- Keeps water off a drone's power board (270 A), between two frame plates 60 mm apart. The upper plate is the lid; its 3 mm foam seal is to be squeezed to 2 mm.
- Datum: on the lower plate, centre line, at the front of the room. x is sideways, y aft.
- Room: x ±143, y 0 to 93.
- Battery opening, to stay free: x ±94, up to y = 40.
- Board: x ±136, y 45 to 86, its underside 4.6 mm up. M3 screws into the lower plate at (-132, 81), (-96, 81), (-76, 63), (-14, 63), (30, 52), (98, 81), (132, 62).
- A metal block, 64 mm wide, stands centrally in the rear wall. Its front face leans 9° forward, from y = 88 at the lower plate to y = 79 at the lid.
- Cable seals, x and height: front 25 mm holes at ±118, 42; 16 mm at -128 and -108, 17; 12 mm at 120, 17. Rear 12 mm at 75, 31.
- 1,000 a year.

The room wraps around the battery, so the box is a U in plan. Folded sheet would need sealed seams at every corner, while a moulding comes out in one tight piece. With 270 A inside I choose the flame-retardant grade of glass-filled nylon.

The walls are 2 mm with 0.6° of draft. They end 58 mm up, which squeezes the 3 mm seal to 2 mm under the lid. The outline is 282 mm wide and 91 mm deep and stays 1 mm clear of the battery opening.

Seven bosses lift the board to 4.6 mm. The screws pass through them into the plate, so the same screws hold board and box. Their holes pierce the floor, and water between floor and plate would creep up them to the board. So each hole gets a ring of sealant under the floor before the box is screwed down, and threadlocker on the screws closes the threads in the plate. A gap in the rear wall takes the metal block and is closed with sealant. It is 65 mm wide at its foot, and its front edge in the floor stays 0.5 mm clear of the block: a gap of just the block's 64 mm would leave nothing for tolerance or sealant.

The six cable holes look fore and aft, across the direction in which the mould opens. At 1,000 a year, drilling them in a jig costs less than slides in the mould.

CAD program (FreeCAD, mm):

```python
"""Tail box. The brief's datum lies at (0, 250, 535) here; x and y run the same way, and z is up."""

import FreeCAD as App
import Part
from FreeCAD import Vector
from math import cos, radians, sin, sqrt, tan

DRAFT = 1
CLEAR = {3: 3.4, 4: 4.5, 5: 5.5, 6: 6.6}
SIDES = (1, -1)
ARM_Z = 565
END_PIVOT, END_RISE = (0, 400, 579), 9
ROOT_BASE = -52
FRAME_H = 60
FLOOR_Z, DECK_Z = ARM_Z - FRAME_H / 2, ARM_Z + FRAME_H / 2
END_BLOCK_T = 16
END_BLOCK_W = 64
BLOCK_GAP = 0.5  # room for sealant and the moulding's tolerance
WELL_X, WELL_Y = 94, (148, 290)  # the battery's opening
GASKET_T = 3
GASKET_SQUEEZE = 1
TAIL_LIGHT = (75, 566)
BLADE_SOCKET = (-45, 313)
BLADE_SOCKET_SCREWS = [(BLADE_SOCKET[0] + s * 31, BLADE_SOCKET[1]) for s in SIDES]
BOX_WALL, BOX_DRAFT, BOX_R, BOX_TOP = 2, 0.6, 3.5, DECK_Z - GASKET_T + GASKET_SQUEEZE
TAIL_BOX_Y = (250, 341)
BOX_PLAN = [(WELL_X + 1, WELL_Y[1] + 1), (WELL_X + 1, TAIL_BOX_Y[0]), *((141, y) for y in TAIL_BOX_Y)]
GLANDS = {"Arm gland": 25, "Trunk gland": 16, "Lead gland": 12}
ARM_ENTRY, TRUNK_ENTRY, SIGNAL_ENTRY = 118, -118, 120
ENTRY_HIGH, ENTRY_LOW = 577, 552
BOSS_H = 4.6
HEAVY_PITCH = {"lugs": 20, "blades": 24}
POWER_BOARD_SCREWS = [(-132, 331), (-96, 331), (30, 302), (98, 331), (132, 312)]


def entry(x, y, z, out):
    """On the drafted outer face of a box's front (out = -1) or rear wall."""
    lean = tan(radians(BOX_DRAFT))
    return Vector(x, y - out * lean * (BOX_TOP - z), z), Vector(0, out, -lean).normalize()


def inner_entry(x, z):
    """In the tail box's front wall."""
    return entry(x, TAIL_BOX_Y[0], z, -1)


ENTRIES = {
    "Arm gland": [inner_entry(s * ARM_ENTRY, ENTRY_HIGH) for s in SIDES],
    "Trunk gland": [inner_entry(TRUNK_ENTRY - s * HEAVY_PITCH["lugs"] / 2, ENTRY_LOW) for s in SIDES],
    "Lead gland": [inner_entry(SIGNAL_ENTRY, ENTRY_LOW), entry(TAIL_LIGHT[0], TAIL_BOX_Y[1], TAIL_LIGHT[1], 1)]}


def oblong(x0, x1, y0, y1, z):
    return Part.makePolygon([Vector(x0, y0, z), Vector(x1, y0, z), Vector(x1, y1, z), Vector(x0, y1, z), Vector(x0, y0, z)])


def both_sides(half):
    return [*half, *((-x, y) for x, y in half[::-1])]


def core_pin(at, d, length):
    """A moulded hole with draft, d across at its far end."""
    return Part.makeCone(d / 2 + length * tan(radians(0.6 * DRAFT)), d / 2, length, at)


def box_plan(inset, z):
    """The box's outline at z, anticlockwise, with its square corners rounded."""
    points = [Vector(x, y, z) for x, y in both_sides(BOX_PLAN)]
    corners = []
    for i, point in enumerate(points):
        u = (point - points[i - 1]).normalize()
        v = (points[(i + 1) % len(points)] - point).normalize()
        turn = u.cross(v).z  # 1 at an outer corner, -1 at an inner one
        r = BOX_R - turn * inset
        centre = point + (v - u) * (turn * inset + r)
        corners.append((centre - v * r, centre + (u - v) * (r / sqrt(2)), centre + u * r))
    edges = []
    for i, (start, middle, finish) in enumerate(corners):
        edges.append(Part.Arc(start, middle, finish).toShape())
        edges.append(Part.LineSegment(finish, corners[(i + 1) % len(corners)][0]).toShape())
    return Part.Wire(edges)


def box_body(inset=0):
    depth = BOX_TOP - FLOOR_Z - inset
    return Part.makeLoft([box_plan(inset + drop * tan(radians(BOX_DRAFT)), BOX_TOP - drop) for drop in (depth, 0)], True, True)


def block_face(z):
    """Where the tail's end block begins."""
    reach = ROOT_BASE - END_BLOCK_T
    middle_y = END_PIVOT[1] + reach * cos(radians(END_RISE))
    middle_z = END_PIVOT[2] + reach * sin(radians(END_RISE))
    return middle_y - (z - middle_z) * tan(radians(END_RISE))


def block_notch():
    """The tail's end block stands in the box's rear wall, in a bead of sealant."""
    half, front = END_BLOCK_W / 2 + BLOCK_GAP, block_face(FLOOR_Z + BOX_WALL) - BLOCK_GAP
    back, grow = TAIL_BOX_Y[1] + 5, FRAME_H * tan(radians(BOX_DRAFT))
    return Part.makeLoft([
        oblong(-half, half, front, back, FLOOR_Z),
        oblong(-half - grow, half + grow, front - grow, back + grow, FLOOR_Z + FRAME_H)], True, True)


def box_moulding():
    screws = [Vector(x, y, FLOOR_Z) for x, y in POWER_BOARD_SCREWS + BLADE_SOCKET_SCREWS]
    box = box_body().cut(box_body(BOX_WALL))
    bosses = [Part.makeCone(7 / 2, 7 / 2 - BOSS_H * tan(radians(DRAFT)), BOSS_H, at) for at in screws]
    box = box.multiFuse(bosses).removeSplitter()
    box = box.cut([core_pin(at, CLEAR[3], BOSS_H) for at in screws])  # each is ringed with sealant under the floor
    return box.cut(block_notch())


def gland_holes():
    return [Part.makeCylinder(GLANDS[name] / 2, BOX_WALL + 1.2, at + out, out * -1) for name, places in ENTRIES.items() for at, out in places]


box = box_moulding().cut(gland_holes())

result = box.removeSplitter()
Part.show(result)
```
